This plate is the heart of an articulated machine's centre joint; 150 a year. Datum is the roll spindle's axis where it meets the plate's front face. The spindle has a 50 mm spigot that passes through the plate, and a bronze flange 86 mm across thrusts on the front face. The vertical steering pin stands 79 mm behind that face, and a fixed ear of 45 mm radius around it must stay clear. Two tongues, 19 mm thick and 90 wide, come from the pin. One lies on top of the plate, its underside at +66.8 mm. The other meets the rear face between -71.5 and -52.5 mm. Two 12.7 mm levers grip the left flank, centred at -105 and -149 mm. Through them a cylinder pushes 23.6 kN fore and aft, 170 mm to the left and 127 mm below datum. A hose guide hangs from the lower edge. The joint runs just above wet concrete.

The cylinder's force twists the plate between levers and spindle with 23.6 × 0.17 = 4.0 kN m. Just below the lower tongue it also bends it, with 23.6 × 0.0555 = 1.3 kN m.

The plate is S355 flat bar, 120 × 32 mm. Twist gives 4.0 kN m / (0.28 × 120 × 32²) = 117 MPa of shear, and bending gives 64 MPa. Together they act like about 210 MPa, which is why I don't use mild steel. A thickness of 32 mm also leaves 2 mm to the fixed ear.

At 120 mm wide, the front face surrounds the 86 mm thrust flange with room to spare. The bar is sawn 229 mm long: from the upper tongue down to -162 mm, which leaves 7 mm under the lower lever for its weld. The only machined feature is a 50.1 mm bore, which locates the spindle while it is welded from behind.

CAD program (CadQuery, mm):

```python
"""Yoke plate. x points to the left, y up and z forward; z = 0 is the rear face, so the brief's datum lies at z = 32."""

import cadquery as cq

T6 = 6.35
T19 = 19.05
CLEARANCE = 390
DECK = CLEARANCE + T6
JOINT_TUBE_H = 160
ROLL_Z = 465
YOKE_T = 32
YOKE_HALF = 60
YOKE_FOOT = 303
THRUST = 3
PLAY = 0.5
KING_SHIM = 2  # room for a shim pack on the steering pin, above the upper tongue
TOP_TONGUE_Z = DECK + JOINT_TUBE_H - PLAY - KING_SHIM - THRUST - T19
SPINDLE_SPIGOT = 50

plate = (
    cq.Workplane("XY")
    .moveTo(-YOKE_HALF, YOKE_FOOT - ROLL_Z)
    .rect(2 * YOKE_HALF, TOP_TONGUE_Z - YOKE_FOOT, centered=False)
    .moveTo(0, 0)
    .circle((SPINDLE_SPIGOT + 0.1) / 2)
    .extrude(YOKE_T)
)

result = plate
```
